A holding magnet must tilt 3 degrees in any direction to lie flat on its target, and this small link joins it to its mount. Taking the magnet's back as datum, an M4 thread goes 8 mm into the magnet. On the other side the mount has a 9 mm bore that ends 11 mm away, crossed by a fixed 3 mm pin 6.5 mm from the datum. A rubber washer with an 8 mm hole surrounds the link near the magnet and pushes the two apart. The pull reaches 250 N. Two are made a year for dry rooms.

Everything but the cross hole is round, so it is turned from 303 stainless, which cuts cleanly and needs no coating in so small a fit.

The body is 7.94 mm across, to pass the washer's 8 mm hole and leave 0.5 mm all round in the bore. It is 10.5 mm long and stops 0.5 mm short of the bore's end.

Tilting about the pin is free. Tilting along it needs play, so the cross hole is 3.5 mm for the 3 mm pin: 0.5 mm over 7.94 mm of length allows 3.6 degrees. The hole's centre is 6.25 mm from the magnet, so the washer's push keeps its edge against the pin.

The M4 end is 6.5 mm long, shorter than the magnet's thread, so the shoulder seats. A 3 mm neck lets the thread run out. It is the weakest section, at 250 / 7.07 = 35 MPa.

CAD program (FreeCAD, mm):

```python
"""Magnet stud. Its shoulder seats on the magnet's back."""

import FreeCAD as App
import Part
from FreeCAD import Vector

LEAD_IN = 0.5
MOUNT_L = 20
MAGNET_STUD = 6.5
MAGNET_NECK = 1.6
SWIVEL_D = 7.938
SWIVEL_L = 10.5
SWIVEL_GAP = 1
SWIVEL_PIN = 3
SWIVEL_PIN_Z = 14.5
SWIVEL_EYE = 3.5
SWIVEL_EYE_Z = SWIVEL_PIN_Z + (SWIVEL_EYE - SWIVEL_PIN) / 2 - MOUNT_L - SWIVEL_GAP


def turned(profile):
    """A solid about Z through (diameter, z)."""
    points = [Vector(d / 2, 0, z) for d, z in profile]
    face = Part.Face(Part.makePolygon(points + points[:1]))
    return face.revolve(Vector(0, 0, 0), Vector(0, 0, 1), 360)


NECK_D = 3
SWIVEL_END = [(SWIVEL_D, 0), (NECK_D, 0), (NECK_D, MAGNET_NECK), (4, MAGNET_NECK), (4, MAGNET_STUD - LEAD_IN), (NECK_D, MAGNET_STUD)]

swivel = turned([(0, -SWIVEL_L), (SWIVEL_D - 2 * LEAD_IN, -SWIVEL_L), (SWIVEL_D, LEAD_IN - SWIVEL_L), *SWIVEL_END, (0, MAGNET_STUD)])
eye = Part.makeCylinder(SWIVEL_EYE / 2, 2 * SWIVEL_D, Vector(-SWIVEL_D, 0, SWIVEL_EYE_Z), Vector(1, 0, 0))
swivel = swivel.cut(eye)

result = swivel
Part.show(result)
```
